Design the arm that joins a robot's left drive wheel to its front caster, so that both follow the floor. The datum is on the floor under the axle, on the centreline: X forward, Y left, Z up, in mm.

- Drive unit: axis at X 0, Z 90. Its flange bears on the arm's inward face at Y 325, with a 90 pilot and eight M8 on a 110 circle.
- Pivot sleeve: 45 in diameter, Y 246 to 346, at X 240, Z 90.
- Caster pad: 84 x 108, top at Z 110, centred on X 455, Y 125.
- Two 40 mm buffers, tops at Z 59.5, at X 140, Y 332.5 and X 340, Y 263.
- Floor plate: top at Z 35. Under the axle it is open from X -72 to 72, between Y 304 and 356, and the arm may hang into that opening. It must stop the swing at 3° each way.

At worst the wheel pushes up with 3.2 kN and the caster with 4.4 kN, then trailing 30 mm behind its swivel axis. Indoors; 300 a year.

The caster stands 200 mm further inboard than the drive flange, so a straight arm cannot join them. I cut the arm from 15 mm S355MC, the cold-forming grade, and bend it once by 57°, with an inner radius of 22.5 mm, 1.5 times the thickness. Ordinary S355 of this thickness needs about 36 mm and may crack at 22.5; S355MC can be bent to about 15, and yields no lower.

Twist decides the section. The caster's 4.4 kN on an arm of 207 mm to the plate's middle gives 911 Nm. Between bend and pivot the plate is 80.5 mm high, which makes about 168 MPa of shear; S355MC yields at about 205.

- The lower edge is flat at Z 59.5 for the buffers. Below the pivot it bulges, leaving 18 mm of steel under the sleeve's hole where a straight edge would leave 8.
- Two heels meet the floor plate at 3°, one at each end of the swing. The rear one is cut at 3° and lands flat. The front one is on the bent leg, so it is cut at 1.6° along the leg and lands on its forward edge, with 0.7 mm of gap at the other face.
- The leg steps up to Z 110 over the caster pad.
- The pilot and sleeve holes are bored after bending, and the eight holes tapped.

The part in CadQuery (millimetres):

```python
"""Left rocker. It rides on a buffer at each side of its pivot; beyond each, a heel ends the swing."""

from math import cos, radians, sin, tan
import cadquery as cq

UNDERSIDE, BASE_T = 25, 10
BASE_TOP = UNDERSIDE + BASE_T
AXLE_Z = 90
SEAT_H = AXLE_Z - BASE_TOP
BOSS_D = 45
WELD_GAP = 0.3
BUFFER_H = 25
BUFFER_SET = 0.5
ROCKER_Y = 325
ROCKER_T = 15
ROCKER_R = 65
ROCKER_X = 240
ROCKER_BEND_X, ROCKER_BEND_R, ROCKER_ANGLE, ROCKER_LEG = 295, 30, 57, 280  # the radius is the middle line's: 22.5 inside, which takes S355MC
ROCKER_LOW = BASE_TOP + BUFFER_H - BUFFER_SET
ROCKER_HIGH = 140
ROCKER_TIP = 125
SWING = 3
REAR_HEEL = (62, 98)
FRONT_HEEL = (118, 140)
CASTER_H = 100
PAD_T = 10
HUB_PILOT = 90
HUB_CIRCLE = 110


def polar(radius, angle):
    return radius * cos(radians(angle)), radius * sin(radians(angle))


def figure(corners, workplane):
    """The closed outline, with lines and tangent arcs through the corners."""
    points = [cq.Vector(c[0], c[1]) for c in corners]
    for k, point in enumerate(points):
        before = (point - points[k - 1]).normalized()
        after = (points[(k + 1) % len(points)] - point).normalized()
        radius, half = sum(corners[k][2:]), before.getAngle(after) / 2
        reach = radius * tan(half)
        start, end = point - before * reach, point + after * reach
        workplane = workplane.lineTo(start.x, start.y) if k else workplane.moveTo(start.x, start.y)
        if radius:
            crown = point + (after - before).normalized() * (radius / cos(half) - radius)
            workplane = workplane.threePointArc((crown.x, crown.y), (end.x, end.y))
    return workplane.close()


ROCKER_MID = ROCKER_Y + ROCKER_T / 2


def heel_height(arm):
    """The height at which a point so far from the pivot meets the floor plate at the end of the swing."""
    return AXLE_Z - SEAT_H / cos(radians(SWING)) + arm * tan(radians(SWING))


reach, pad = ROCKER_BEND_R * tan(radians(ROCKER_ANGLE / 2)), CASTER_H + PAD_T
low, high, end = AXLE_Z - ROCKER_R, AXLE_Z + ROCKER_R, ROCKER_BEND_X - reach
knee_arm = ROCKER_BEND_X - ROCKER_X + polar(ROCKER_T / 2, ROCKER_ANGLE)[1]
rear_heel = [(x, heel_height(ROCKER_X - x), 4) for x in REAR_HEEL]
front_heel = [(s, heel_height(knee_arm + polar(s, ROCKER_ANGLE)[0]), 3) for s in FRONT_HEEL]
belly = [(ROCKER_X - 34, ROCKER_LOW, 12), (ROCKER_X, ROCKER_LOW - 14, 50), (ROCKER_X + 34, ROCKER_LOW, 12)]
head = [(-ROCKER_R, low, ROCKER_R), (30, low, 50), *rear_heel, (REAR_HEEL[1] + 12, ROCKER_LOW, 8), *belly, (end, ROCKER_LOW), (end, ROCKER_HIGH),
    (80, ROCKER_HIGH, 40), (15, high, ROCKER_R), (-ROCKER_R, high, ROCKER_R)]
leg = [(reach, ROCKER_LOW), (FRONT_HEEL[0] - 7, ROCKER_LOW, 6), *front_heel, (168, 92, 20), (195, pad, 25), (ROCKER_LEG, pad), (ROCKER_LEG, ROCKER_TIP, 6),
    (220, ROCKER_HIGH, 60), (reach, ROCKER_HIGH)]

# the head, with the hub's and the boss's bores chamfered 0.5 at the outer face
rocker = (
    figure(head, cq.Workplane("XZ", origin=(0, ROCKER_Y, 0)))
    .extrude(-ROCKER_T)
    .pushPoints([(0, AXLE_Z)])
    .cskHole(HUB_PILOT, HUB_PILOT + 1, 90)
    .pushPoints([(ROCKER_X, AXLE_Z)])
    .cskHole(BOSS_D + WELD_GAP, BOSS_D + WELD_GAP + 1, 90)
    .center(0, AXLE_Z)
    .polarArray(HUB_CIRCLE / 2, 22.5, 360, 8)
    .hole(8)
)

# the bend
bend_y = ROCKER_MID - ROCKER_BEND_R
bend = (
    cq.Workplane("YZ", origin=(end, 0, 0))
    .moveTo(ROCKER_MID, (ROCKER_LOW + ROCKER_HIGH) / 2)
    .rect(ROCKER_T, ROCKER_HIGH - ROCKER_LOW)
    .revolve(ROCKER_ANGLE, (bend_y, 0, 0), (bend_y, -1, 0))
)

# the leg
leg_plane = cq.Plane(
    origin=(ROCKER_BEND_X, ROCKER_MID, 0),
    xDir=(*polar(1, -ROCKER_ANGLE), 0),
    normal=(*polar(1, -ROCKER_ANGLE - 90), 0),
)
front = figure(leg, cq.Workplane(leg_plane)).extrude(ROCKER_T / 2, both=True)

result = rocker.union(bend).union(front)
```
